Between a worm stage and the output gear of a gripper stands a short upright shaft. Heights are from the underside of its lower bearing, in mm.

Bearings: two 684 (4 x 9 x 4), at 0 to 4 and 22 to 26, inner rings 5.6 across. The shaft floats by 0.15.

The worm wheel is bronze, with a 5 mm bore and a flat 2.02 from its axis. Its hub starts at 4.3, and its top face must sit at 11.9, so that the middle of its 4 mm rim lies 0.1 below the worm's axis when the shaft rests at the bottom.

The output gear has 34 teeth, module 0.5, 20 degrees, profile shift -0.3, teeth thinned by 0.03 for backlash, from 14.5 to 19.5, at 13.5 centre distance. It must turn 1.7 times slower than this shaft. From 19 to 20 a fixed recess 12 mm across surrounds the shaft, and above it a 9 mm bore.

It carries 0.47 N m at 108 rpm, in both directions, greased for life. Build rate: 3,000 a year.

The ratio of 1.7 gives 20 teeth. They are cut straight into the shaft, since a separate gear would need another joint. With a shift of +0.3 their tips reach 11.3 mm, inside the 12 mm recess. They are 5.4 mm wide, so the gear's 5 mm face stays covered while the shaft floats. The tooth load is 470 / 5 = 94 N.

A 7 mm collar under the teeth ends at 11.9 mm, and the wheel is pressed up against it, so its height needs no adjusting. Its seat is 5.02 mm with a flat, which carries the torque if the press fit slips. The collar is thinner than the tooth roots, so the hob runs out freely.

The journals are 4.006 mm, a light press in the inner rings. Below the upper bearing the shaft is 5.5 mm, so it touches the inner ring alone.

Turned from 16MnCr5, milled, hobbed, case-hardened for the teeth, and ground.

CAD program (CadQuery, mm):

```python
"""Wheel shaft."""

import math
import cadquery as cq

LEAD_IN = 0.3  # chamfer at the ends of the journals
PLAY = 0.02  # added to the flat's distance from the axis, as in the wheel's bore
MODULE, PRESSURE_ANGLE = 0.5, 20
SPUR_SHIFT = 0.3  # added on the wheel shaft, taken off the output gear
SPUR_TEETH = 20
LEAD = math.pi * MODULE
WORM_AT = (7.5, 55)  # y, z of the worm's axis in the housing
SMALL_BEARING = (4, 9, 4)  # 684: bore, outside, width
TIGHT = 0.006  # a journal in its inner ring, m5; the outer rings slide into H7 seats
SMALL_JOURNAL = SMALL_BEARING[0] + TIGHT
INNER_RING = {4: 5.6, 5: 7.6, 7: 8.8}  # outside of the inner ring, by bore
HUB_FLAT = 2
HUB_SEAT, WHEEL_SEAT = 4.98, 5.02  # a shaft that slides into a 5 mm bore, and the one that is pressed into the worm wheel
SHAFT_Z = 45  # where it stands in the housing
JOURNAL_L = SMALL_BEARING[2]
WHEEL_FACE = 4
WHEEL_DROP = 0.1  # under the worm's axis while the shaft rests on its lower seat: the wheel floats about that axis
COLLAR_D, COLLAR_Z = 7, WORM_AT[1] - WHEEL_DROP - SHAFT_Z + WHEEL_FACE / 2  # the wheel is pressed against this shoulder
SPUR_FROM, SPUR_TO = 14.2, 19.6
WHEEL_SHAFT_L = 26


def turned(points):
    """A solid of revolution about Z from (diameter, z) corners."""
    return (
        cq.Workplane("XZ")
        .polyline([(d / 2, z) for d, z in points])
        .close()
        .revolve(360, (0, 0, 0), (0, 1, 0))
    )


def tip_d(teeth, shift=0):
    return MODULE * (teeth + 2 + 2 * shift)


def gear_outline(plane, teeth, shift=0, backlash=0):
    """Involute teeth, the first on +X."""
    alpha, pitch_r = math.radians(PRESSURE_ANGLE), MODULE * teeth / 2
    base, tip = pitch_r * math.cos(alpha), tip_d(teeth, shift) / 2
    root = tip - 2.25 * MODULE
    start = max(base, root)
    middle = (start + tip) / 2
    thick = LEAD / 2 + 2 * shift * MODULE * math.tan(alpha) - backlash

    def polar(r, angle):
        return r * math.cos(angle), r * math.sin(angle)

    def flank(r, side, tooth=0):
        roll = math.acos(min(base / r, 1))
        half = thick / (2 * pitch_r) + math.tan(alpha) - alpha - math.tan(roll) + roll
        return polar(r, 2 * math.pi * tooth / teeth + side * half)

    outline = plane.moveTo(*flank(root, -1))
    for tooth in range(teeth):
        angle = 2 * math.pi * tooth / teeth
        if root < start:
            outline = outline.lineTo(*flank(start, -1, tooth))
        outline = (
            outline.threePointArc(flank(middle, -1, tooth), flank(tip, -1, tooth))
            .threePointArc(polar(tip, angle), flank(tip, 1, tooth))
            .threePointArc(flank(middle, 1, tooth), flank(start, 1, tooth))
        )
        if root < start:
            outline = outline.lineTo(*flank(root, 1, tooth))
        outline = outline.threePointArc(polar(root, angle + math.pi / teeth), flank(root, -1, tooth + 1))
    return outline.close()


def wheel_shaft_profile():
    small, ring = SMALL_JOURNAL, INNER_RING[4] - 0.1
    top = WHEEL_SHAFT_L - JOURNAL_L
    return [
        (small - 2 * LEAD_IN, 0),
        (small, LEAD_IN),
        (small, JOURNAL_L),
        (WHEEL_SEAT - 0.4, JOURNAL_L),
        (WHEEL_SEAT, JOURNAL_L + 0.2),
        (WHEEL_SEAT, COLLAR_Z),
        (COLLAR_D, COLLAR_Z),
        (COLLAR_D, SPUR_FROM),
        (ring, SPUR_FROM),
        (ring, top),
        (small, top),
        (small, WHEEL_SHAFT_L - LEAD_IN),
        (small - 2 * LEAD_IN, WHEEL_SHAFT_L),
    ]


def shaft(profile):
    return turned([(0, profile[0][1]), *profile, (0, profile[-1][1])])


spur = gear_outline(
    cq.Workplane("XY", origin=(0, 0, SPUR_FROM)), SPUR_TEETH, SPUR_SHIFT
).extrude(SPUR_TO - SPUR_FROM)

# flat for the worm wheel
flat = cq.Workplane("XY", origin=(HUB_FLAT + PLAY, 0, JOURNAL_L)).box(
    HUB_SEAT, HUB_SEAT, COLLAR_Z - JOURNAL_L, centered=(False, True, False)
)

result = shaft(wheel_shaft_profile()).union(spur).cut(flat)
```
